Needed: the lower part of a drone's slide-in battery case, 200,000 a year. Craft datum: middle x = 0, ground z = 0, y toward the tail.

- Bay: floor z 6.8, roof z 21.9, sides x ±13.4, lower corners bevelled 1.75. The case spans y -2.4 to 52.6. A flat lid, 0.95 thick, closes it at z 20.75.
- Cell: 23 x 37 x 10, centred at y 32.5, underside at z 9.75 on foam; it must not be squeezed. Its two leads, 1.2 thick, run forward to the charging board at x ±4.
- Charging board: 23.6 x 13.6 x 0.8, centred at y 5.6, underside z 16.6, 1.4 screws at x -8.8, y 1.8 and 9.4.
- On the board, from z 17.4: a power socket 8 wide, facing forward, and a USB socket facing +x at y 5.6.
- Bay floor: 1 mm thick, with a window whose rear edge, at y 38.2, can hold the case in. A thumb reaches through it.
- Behind y 51.15 the floor is cut away, 14.6 wide.

The user pushes with up to 30 N, must free the case with about 5 N, and needs something to pull.

A closed box with a spring in it suits ABS, moulded with walls of 0.95. The lower edges are bevelled 1.8 to match the bay, so the case refuses to enter upside down.

A bulkhead at y 12.5 gives the cell its own room. It stands 0.1 behind the charging board and backs it when the plug pushes. Two screw posts, webbed to the wall, and a rib on the other side carry the board. Shoulders behind its far edge take the push of a USB plug.

The latch is a tongue in the floor, 12 wide, 1.3 thick and 17.2 long, with a barb 0.8 deep that catches at y 38. The barb is about 12.6 to 14.4 from the root, so lifting it takes 4 to 6 N with ABS at 2,300 MPa, and strains the root by about 1%. That is safe for daily use.

At the tail a lip, 14 wide, hangs down to z 3. The thumb pulls on it, and going in it stops against the floor's cut edge, which spares the plug.

CAD program (build123d, mm):

```python
"""Battery tray. Closed all round; the cell has a room of its own behind a bulkhead, which also backs the charger board against the plug's push."""

import math
from build123d import *

WALL = 0.95
SHELL = 1.0
DRAFT = 1.0
SMALL, LARGE = 1.4, 1.7  # thread-forming screws
PILOT = {SMALL: 1.1, LARGE: 1.35}
BOSS = {SMALL: 3.0, LARGE: 3.6}
TAIL_Y = 52.6
HULL_Z = 5.8
BOARD_T = 0.8
CELL_PADS = (4, 4.4)
PACK_HALF, PACK_Y, PACK_Z, PACK_H, LID_T = 13.3, -2.4, HULL_Z + SHELL, 14.9, 0.95
PACK_KEY = 1.8
CELL_PAD_T = 2
CELL_AT = (0, 32.5, PACK_Z + WALL + CELL_PAD_T)
BULKHEAD = (12.5, 13.45)
LATCH_HALF = 6
LATCH_T = 1.3
LATCH_Y = (33.4, 50.6)
BARB_Y = (33.8, 36.2, 38)
BARB_H = 0.8
GRIP_HALF, GRIP_Y, GRIP_Z = 7, 51.2, 3  # the lip that the thumb pulls on; it is also the pack's stop on the way in
CHARGER_AT, CHARGER_SIZE, CHARGER_HOLES = (0, 5.6, 16.6), (23.6, 13.6), [(-8.8, -3.8), (-8.8, 3.8)]
POWER_HALF = 4


def spot(u, v, w, along="z"):
    """A point of a sketch that lies across that axis at w: (x, y) across z, (x, z) across y, (y, z) across x."""
    return Vector(*{"z": (u, v, w), "y": (u, w, v), "x": (w, u, v)}[along])


def lean(height, draft=DRAFT):
    return abs(height) * math.tan(math.radians(draft))


def rect(u0, u1, v0, v1, r=0):
    return [(u0, v0, r), (u1, v0, r), (u1, v1, r), (u0, v1, r)]


def inset(corners, by, blend=False):
    """Corners (u, v, radius) moved inward: by one amount, or by one for each edge that starts at a corner."""
    by = by if isinstance(by, (list, tuple)) else [by] * len(corners)
    points = [Vector(c[0], c[1]) for c in corners]
    ways = [(b - a).normalized() for a, b in zip(points, points[1:] + points[:1])]
    hand = math.copysign(1, sum(a.cross(b).Z for a, b in zip(points, points[1:] + points[:1])))
    out = []
    for k, (c, p) in enumerate(zip(corners, points)):
        a, b = ways[k - 1], ways[k]
        turn, side = a.cross(b).Z * hand, Vector(-a.Y, a.X) * hand
        slide = (by[k - 1] * a.dot(b) - by[k]) / turn if abs(turn) > 0.3 else -by[k] * turn / (1 + a.dot(b))
        q = p + side * (by[k - 1] if abs(turn) > 0.3 else (by[k - 1] + by[k]) / 2) + a * slide
        r = c[2] if len(c) > 2 else 0
        loss = turn / (1 + a.dot(b)) if blend else math.copysign(1, turn)
        out.append((q.X, q.Y, r and max(r - loss * min(by[k - 1], by[k]), 0.2)))
    return out


def outline(corners, w, along="z", blend=False):
    """A closed wire through corners (u, v, radius). With blend, the third number is how far a smooth blend reaches along each edge."""
    points, ends = [spot(c[0], c[1], w, along) for c in corners], []
    for k, (c, p) in enumerate(zip(corners, points)):
        a, b, r = points[k - 1] - p, points[(k + 1) % len(points)] - p, c[2] if len(c) > 2 else 0
        half = math.radians(a.get_angle(b)) / 2
        back, on = (min(r, 0.45 * a.length), min(r, 0.45 * b.length)) if blend else (r / math.tan(half),) * 2
        start, end = p + a.normalized() * back, p + b.normalized() * on
        if not r:
            ends.append((p, p, None))
        elif blend:
            ends.append((start, end, Edge.make_bezier(start, p, end)))
        else:
            ends.append((start, end, Edge.make_three_point_arc(start, p + (a.normalized() + b.normalized()).normalized() * (r / math.sin(half) - r), end)))
    edges = []
    for (_, end, arc), (start, _, _) in zip(ends, ends[1:] + ends[:1]):
        edges += [arc] * bool(arc) + ([Edge.make_line(end, start)] if (start - end).length > 1e-5 else [])
    return Wire(edges)


def stack(levels, along="z"):
    """A solid ruled through (w, corners)."""
    return Solid.make_loft([outline(corners, w, along) for w, corners in levels], ruled=True)


def prism(corners, w0, w1, draft=0, along="z"):
    """The outline stands at w0 and leans in by the draft on its way to w1."""
    if not draft:
        return Solid.extrude(Face(outline(corners, w0, along)), spot(0, 0, w1 - w0, along))
    return stack([(w0, corners), (w1, inset(corners, lean(w1 - w0, draft)))], along)


def slab(x0, x1, y0, y1, z0, z1):
    return Solid.make_box(abs(x1 - x0), abs(y1 - y0), abs(z1 - z0), Plane((min(x0, x1), min(y0, y1), min(z0, z1))))


def turned(profile, at=(0, 0), along="z", w=0):
    """A profile of (radius, height, corner radius) revolved about that axis."""
    solid = Solid.revolve(Face(outline(profile, 0, "y")), 360, Axis.Z)
    return solid.moved(Plane(spot(*at, w, along), z_dir=spot(0, 0, 1, along)).location)


def post(at, d, root, tip, draft=0.5, along="z"):
    """A boss or a hole, d across at its tip and wider by the draft toward its root."""
    return turned([(0, root), (d / 2 + lean(tip - root, draft), root), (d / 2, tip), (0, tip)], at, along)


def pair(shape):
    return [shape, shape.mirror(Plane.YZ)]


def pilot(at, screw, mouth, end, along="z"):
    """The hole for a thread-forming screw, with its lead-in."""
    way, r, taper = math.copysign(1, end - mouth), PILOT[screw] / 2, lean(end - mouth, 0.3)
    return turned([(0, mouth - way), (r + 0.2, mouth - way), (r + 0.2, mouth), (r + taper, mouth + way * 0.3), (r - taper, end), (0, end)], at, along)


def charger_holes():
    return [(CHARGER_AT[0] + x, CHARGER_AT[1] + y) for x, y in CHARGER_HOLES]


PACK_TOP = PACK_Z + PACK_H
POWER_Z = CHARGER_AT[2] + BOARD_T


def tray_form(wall=0):
    plan = inset(rect(-PACK_HALF, PACK_HALF, PACK_Y, TAIL_Y, 1.8), wall)
    top, knee = PACK_TOP - LID_T, PACK_Z + PACK_KEY + wall * 0.45
    nose, key = 0.9 - wall * 0.3, PACK_KEY + 0.15 - wall * 0.55
    return stack([(PACK_Z + wall, inset(plan, [nose, key, 0.3, key])), (knee, inset(plan, lean(top - knee, 0.7))), (top + wall, inset(plan, -lean(wall, 0.7)))])


def tray_notches(grow=0):
    """Mouths of the power socket and the USB Micro-B socket."""
    y = CHARGER_AT[1]
    return [prism(rect(-POWER_HALF - 0.1 - grow, POWER_HALF + 0.1 + grow, PACK_Y - 4, PACK_Y + 1.5), POWER_Z - 0.1 - grow, PACK_TOP, -DRAFT),
            prism(rect(PACK_HALF - 1.5, PACK_HALF + 4, y - 4.1 - grow, y + 4.1 + grow), POWER_Z - 0.3 - grow, PACK_TOP, -DRAFT)]


top, board_z, edge = PACK_TOP - LID_T, CHARGER_AT[2], CHARGER_SIZE[0] / 2 + 0.05
inner = [prism(rect(-14, 14, *BULKHEAD), top, PACK_Z, -0.5), prism(rect(9.5, 14, CHARGER_AT[1] - 0.55, CHARGER_AT[1] + 0.55), PACK_Z, board_z, 0.5)]
for x, y in charger_holes():  # each post is webbed to the wall, where a shoulder takes the USB plug's push
    inner += [post((x, y), BOSS[SMALL], PACK_Z, board_z), prism(rect(-14, x, y - 0.55, y + 0.55), PACK_Z, board_z, 0.5), prism(rect(-14, -edge, y - 0.45, y + 0.45), board_z - 0.1, POWER_Z, 0.5)]
with BuildPart() as tray:
    add(tray_form())
    add(tray_form(WALL) - inner, mode=Mode.SUBTRACT)
    add(tray_notches() + [pilot(at, SMALL, board_z, board_z - 4) for at in charger_holes()], mode=Mode.SUBTRACT)
    add(pair(prism(rect(CELL_PADS[0] - 0.8, CELL_PADS[0] + 0.8, BULKHEAD[0] - 1, BULKHEAD[1] + 1), CELL_AT[2] + 1.5, top + 1, -0.5)), mode=Mode.SUBTRACT)  # for the cell's leads
    add(slab(-LATCH_HALF - 0.1, LATCH_HALF + 0.1, LATCH_Y[0] - 0.1, TAIL_Y - 0.6, PACK_Z + 0.1, PACK_Z + LATCH_T))
    with BuildSketch(Plane.XY.offset(PACK_Z - 1)):  # slit round the latch
        for grow, mode in ((1, Mode.ADD), (0, Mode.SUBTRACT)):
            with Locations((0, LATCH_Y[1])):
                Rectangle(2 * (LATCH_HALF + grow), LATCH_Y[1] - LATCH_Y[0] + grow, align=(Align.CENTER, Align.MAX), mode=mode)
    extrude(amount=LATCH_T + 1.5, mode=Mode.SUBTRACT)
    add(prism([(BARB_Y[0], PACK_Z + 0.1), (BARB_Y[1], PACK_Z - BARB_H), (BARB_Y[2], PACK_Z - BARB_H), (BARB_Y[2], PACK_Z + 0.1)], 0.5 - LATCH_HALF, LATCH_HALF - 0.5, along="x"))
    add(prism(rect(-GRIP_HALF, GRIP_HALF, GRIP_Y, TAIL_Y - 0.15, 0.3), PACK_Z + 0.9, GRIP_Z, 0.5))

result = tray.part
```
